- Closes the top of a robot's outer arm over a belt drive. IP54, indoor, visible.
- Datum: elbow axis, x toward the tool shaft at x = 275, z up from the arm's rim.
- The rim is 120 mm wide, its rear rounded 73 mm about x = 0, its nose 60 mm about x = 275. M4 threads at x = −31, 116 and 253, y = ±55.
- Foam 1.5 mm thick lies on the rim and may be squeezed by a third.
- Inside, a pulley at x = 88 reaches z = 46. A plate at z = 44, x −53 to 64, y ±37, carries foam that seals in a 4 mm gap.
- Fittings rise from that plate within x −41 to 50, y ±22.
- At x = 275 a turning 35 mm sleeve ends at z = 68, in a 35 × 42 × 4 lip seal level with its end.
- 400 a year.

This is a large, light shell with a seal seat, a window and screw seats, so I mould it in ABS with 2 mm walls and 1° draft. Round the screw grooves and the seal the walls are 1.6 to 1.7 mm, and the grooves have 0.6° of draft. It carries no load beyond its gaskets.

The shell is 49 mm high and stands 1 mm off the rim. The roof's underside is then at z = 48, 2 mm above the pulley and 4 mm above the plate. A boss 58 mm across rises 18 mm more, to z = 68, and a cup inside it holds the lip seal flush, so no water stands there. The window is 97 × 54 mm.

Each screw sits in an 8.5 mm groove with a 3 mm floor. The grooves open upward as well as sideways, so they need no slides in the mould. Under each, a 7.6 mm foot stands 1 mm proud and stops the foam at a third of squeeze. The rear roof is stepped in by 10 mm a side.

CAD program (build123d, mm):

```python
"""Top cover; z = 0 is its lower edge, 1 mm above the arm's rim."""

import functools
import math
from build123d import *

OUTER_LENGTH = 275
MOULD_DRAFT = 1
CLEAR = {3: 3.4, 4: 4.5, 5: 5.5, 6: 6.6}
UP = (0, 0, 1)
STANDING = (Align.CENTER, Align.CENTER, Align.MIN)


def tan(angle):
    return math.tan(math.radians(angle))


def polar(r, angle, centre=(0, 0)):
    return centre[0] + r * math.cos(math.radians(angle)), centre[1] + r * math.sin(math.radians(angle))


def level(spots, z):
    return [(x, y, z) for x, y in spots]


REAR_FLAT = 68
PANEL_GAP = 0.5
PORT_T = 2
PORT_Y = REAR_FLAT + PANEL_GAP + PORT_T
OUTER_HALF = 60
OUTER_REAR = 73
CORNER_R = 8
SKIRT_X = 134
SKIRT_R = 70
QUILL_AT = (OUTER_LENGTH, 0)
GASKET_GAP = 1
COVER_FOOT = 7.6
COVER_WALL = 2
COVER_FILLET = COVER_WALL / 2  # inside, where a screw groove or the seal's cup meets the wall
TOP_H, TOP_EDGE, TOP_STEP, TOP_SHELF, TOP_SCOOP, TOP_POINT = 49, 7, 10, (16, 29), (175, 247), 232
TOP_BOSS = (58, 18, 38, 6)  # across, high; its bore, and the depth of the cup round it, which holds a lip seal
BOSS_SEAL = (35, 42, 4)  # level with the boss's top, so that no water stands on it
LOW_H, LOW_EDGE, LOW_STEP, LOW_SHELF, LOW_COVE, LOW_SCOOP = 46, 6, 11, 26, 3, (230, 270)
LOW_RAMP = (149, 184)  # where the sloping back starts and ends on the centre line
LOW_BOSS = (56, 17, 49, COVER_WALL)  # the LOW_ sizes belong to the arm's lower cover, which is not made here
GROOVE_W = 8.5
GROOVE_FLOOR = 3
GROOVE_Y = 55
GROOVE_EDGE = 1.5
TOP_SCREWS = [(x, side * GROOVE_Y) for x in (-31, 116, 253) for side in (1, -1)]
LOW_SCREWS = [(277, GROOVE_Y), (277, -GROOVE_Y), (OUTER_LENGTH + GROOVE_Y, 0), (SKIRT_X + OUTER_HALF - GROOVE_Y, 0)]
COVER_WINDOW = (3.5, 97, 54, 10)  # centre x, length, width, corner
BRACKET_T = 1
BRACKET_BEND = 1.5
BRACKET_TOP = 347
SIDE_EDGE = 0.25
BELLY = [(-22.5, BRACKET_TOP), (-22.5, 319.5), (68, 319.5), (112.5, 278), (112.5, 199.5), (PORT_Y, 199.5)]
BACK = [(77, 346.6), (122.5, 301.1), (122.5, 182.5), (90.5, 150.5), (PORT_Y, 150.5)]


def post(spots, d, z0, z1, mode=Mode.ADD):
    with Locations(*level(spots, z0)):
        Cylinder(d / 2, z1 - z0, align=STANDING, mode=mode)


def strip_section(line):
    with BuildSketch() as section:
        with BuildLine():
            FilletPolyline(*line, radius=BRACKET_BEND + BRACKET_T / 2)
        trace(line_width=BRACKET_T)
    return section.sketch


def make_bracket_side():
    with BuildPart() as side:
        with BuildSketch():
            with BuildLine():
                FilletPolyline(*BELLY, radius=BRACKET_BEND + BRACKET_T / 2)
                FilletPolyline(*BACK, radius=BRACKET_BEND + BRACKET_T / 2)
                Line(BELLY[-1], BACK[-1])
                Polyline(BELLY[0], (BACK[0][0], BRACKET_TOP), BACK[0])
            make_face()
            add(strip_section(BELLY))
            add(strip_section(BACK))
        extrude(amount=BRACKET_T, dir=UP)
        chamfer(side.edges().filter_by(Plane.XY), SIDE_EDGE)
    return side.part


def arm_outline(z, back, back_r, half, nose, scoop=None):
    """Plan of the outer arm or a cover at height z: an arc at the back, straight sides, and an S-curve over scoop out to the round nose."""
    centre = back + back_r
    corner = Vector(centre - math.sqrt((back_r - CORNER_R) ** 2 - (half - CORNER_R) ** 2), half - CORNER_R)
    out = (corner - Vector(centre, 0)).normalized()
    a, b = corner + out * CORNER_R, corner + (out + Vector(0, 1)).normalized() * CORNER_R

    def side(s):
        edges = [Edge.make_three_point_arc((a.X, s * a.Y, z), (b.X, s * b.Y, z), (corner.X, s * half, z))]
        if not scoop:
            return edges + [Edge.make_line((corner.X, s * half, z), (OUTER_LENGTH, s * nose, z))]
        third = (scoop[1] - scoop[0]) / 3
        return edges + [Edge.make_line((corner.X, s * half, z), (scoop[0], s * half, z)),
                        Edge.make_bezier((scoop[0], s * half, z), (scoop[0] + third, s * half, z), (scoop[1] - third, s * nose, z), (scoop[1], s * nose, z)),
                        Edge.make_line((scoop[1], s * nose, z), (OUTER_LENGTH, s * nose, z))]

    rear = Edge.make_three_point_arc((a.X, -a.Y, z), (back, 0, z), (a.X, a.Y, z))
    front = Edge.make_three_point_arc((OUTER_LENGTH, nose, z), (OUTER_LENGTH + nose, 0, z), (OUTER_LENGTH, -nose, z))
    return Wire([rear, *side(1), front, *side(-1)[::-1]])


def stacked(bands):
    """One solid from bands of outlines; each band is lofted smooth and starts where the one before ends."""
    faces = [Face(bands[0][0]), Face(bands[-1][-1])]
    for band in bands:
        faces += [f for f in Solid.make_loft(band, ruled=len(band) == 2).faces() if f.bounding_box().size.Z > 0.01]
    return Solid(Shell(faces)).fix()


def quarter(r, steps=4, to=84):
    """Rise and inset along a rounded edge of radius r."""
    return [(r * math.sin(t) / math.sin(math.radians(to)), r * (1 - math.cos(t))) for t in (math.radians(to * k / steps) for k in range(steps + 1))]


def roof_edge(r):
    """The rounded edge of a cover's roof; it runs out level, so that the grooves' fillets can follow it."""
    return quarter(r, steps=8, to=90)


def top_cover_body(wall):
    """The top cover's outside or, with a wall, the room in it."""
    def plan(z, step, edge=0):
        inset = wall + z * tan(MOULD_DRAFT) + edge
        back_r = OUTER_REAR - inset - step / 10
        start = TOP_POINT + (TOP_SCOOP[0] - TOP_POINT) * step / TOP_STEP  # the shelf runs out to a point
        return arm_outline(z, -back_r, back_r, OUTER_HALF - inset - step, OUTER_HALF - inset, (start, TOP_SCOOP[1]))

    low, high = (z - 0.7 * wall for z in TOP_SHELF)
    shelf = [plan(low + (high - low) * (t + 0.1 * math.sin(2 * math.pi * t)), TOP_STEP * (1 - math.cos(math.pi * t)) / 2) for t in (k / 8 for k in range(9))]
    edge = [plan(TOP_H - TOP_EDGE + rise, TOP_STEP, inset) for rise, inset in roof_edge(TOP_EDGE - wall)]
    return stacked([[plan(-1 if wall else 0, 0), shelf[0]], shelf, [shelf[-1], edge[0]], edge])


def lower_cover_body(wall):
    """The lower cover's outside or, with a wall, the room in it."""
    scoop = (LOW_SCOOP[0] + wall / 2, LOW_SCOOP[1] - wall / 2)  # inside, the scoop ends short of the side grooves' fillets

    def plan(z, back, step, edge=0):
        inset = wall + z * tan(MOULD_DRAFT)
        half = OUTER_HALF - inset - step - edge
        return arm_outline(z, back + inset, half + SKIRT_R - OUTER_HALF, half, OUTER_HALF - inset - edge, scoop)

    shelf = [(LOW_SHELF - LOW_EDGE + rise, SKIRT_X + inset, inset) for rise, inset in quarter(LOW_EDGE - wall)]
    foot = (LOW_SHELF - wall + 1, LOW_RAMP[0], LOW_STEP)
    edge = [(LOW_H - LOW_EDGE + rise, LOW_RAMP[1] + 2 * rise + inset + wall, LOW_STEP, inset) for rise, inset in roof_edge(LOW_EDGE - wall)]
    across, up = (LOW_COVE + wall) / (foot[2] - shelf[-1][2]), (LOW_COVE + wall) / (edge[0][0] - foot[0])  # the cove blends the shelf into the step above it
    cove = [[f + (s - f) * across * (1 - t) ** 2 + (e - f) * up * t ** 2 for s, f, e in zip(shelf[-1], foot, edge[0])] for t in (k / 4 for k in range(5))]
    shelf, cove, edge = ([plan(*section) for section in band] for band in (shelf, cove, edge))
    return stacked([[plan(-1 if wall else 0, SKIRT_X, 0), shelf[0]], shelf, [shelf[-1], cove[0]], cove, [cove[-1], edge[0]], edge])


def grooves(screws, width, z):
    """The screw grooves from z upward, open toward the nearest side, with draft."""
    with BuildPart() as cutters:
        for x, y in screws:
            heading = math.copysign(90, y) if y else 180 * (x < OUTER_LENGTH)
            with BuildSketch(Plane.XY.offset(z)):
                with Locations(polar(6, heading, (x, y))):
                    SlotCenterToCenter(12, width, rotation=heading)
            extrude(amount=TOP_H + 5, taper=-0.6)
    return cutters.part


@functools.cache
def cover_form(top, wall=0):
    """A cover's outside with its boss and screw grooves or, with a wall, the room that the mould's core fills."""
    body, high, screws, (d, rise, _, deep) = (top_cover_body, TOP_H, TOP_SCREWS, TOP_BOSS) if top else (lower_cover_body, LOW_H, LOW_SCREWS, LOW_BOSS)
    r, floor, roof = d / 2 - wall, high - wall, high + rise - wall
    with BuildPart() as boss:
        with BuildSketch(Plane.XZ) as section:
            Polygon((0, floor - 1), (r + 8, floor - 1), (r + 8, floor), (r + 0.3, floor), (r - 0.3, roof), (0, roof), align=None)
            fillet(section.vertices().filter_by(lambda v: abs(v.X - r - 0.3) < 0.01), 3 + wall)
            fillet(section.vertices().filter_by(lambda v: abs(v.X - r + 0.3) < 0.01), COVER_FILLET if wall else 3.5)
        revolve(axis=Axis.Z)
    with BuildPart() as form:
        add(body(wall))
        with Locations(QUILL_AT):
            add(boss.part)
        if wall and top:  # the cup round the lip seal
            with Locations((*QUILL_AT, high + rise - deep)):
                Cone(BOSS_SEAL[1] / 2 + 1.6, BOSS_SEAL[1] / 2 + 1.8, deep, align=STANDING, mode=Mode.SUBTRACT)
            fillet(form.edges(Select.NEW), COVER_FILLET)
        add(grooves(screws, GROOVE_W + 1.6 * wall, -GASKET_GAP if wall else GROOVE_FLOOR), mode=Mode.SUBTRACT)
        fillet(form.edges(Select.NEW).filter_by_position(Axis.Z, GROOVE_FLOOR + 1, high + 1).sort_by(Axis.X), COVER_FILLET if wall else GROOVE_EDGE)
        if not wall:
            post(screws, COVER_FOOT, -GASKET_GAP, 0)
    return form.part


def cover_window(z):
    with BuildSketch(Plane.XY.offset(z)) as window:
        with Locations((COVER_WINDOW[0], 0)):
            RectangleRounded(*COVER_WINDOW[1:])
    return window.sketch


def cover_openings(top):
    """The screw holes, the quill's bore, and the top cover's window and seal seat."""
    high, screws, (_, rise, bore, deep) = (TOP_H, TOP_SCREWS, TOP_BOSS) if top else (LOW_H, LOW_SCREWS, LOW_BOSS)
    with BuildPart() as openings:
        post(screws, CLEAR[4], -GASKET_GAP, GROOVE_FLOOR + 1)
        with Locations((*QUILL_AT, high + rise - deep)):
            Cone(bore / 2, bore / 2 + (deep + 1) * tan(MOULD_DRAFT), deep + 1, align=STANDING)
        if top:
            extrude(cover_window(TOP_H - COVER_WALL), amount=COVER_WALL + 1, taper=-3)
            post([QUILL_AT], BOSS_SEAL[1], high + rise - BOSS_SEAL[2], high + rise + 1)
    return openings.part


side = make_bracket_side()  # the side of a cable bracket, no part of the cover

with BuildPart() as cover:
    add(cover_form(True))
    add(cover_form(True, COVER_WALL), mode=Mode.SUBTRACT)
    add(cover_openings(True), mode=Mode.SUBTRACT)

result = cover.part
```
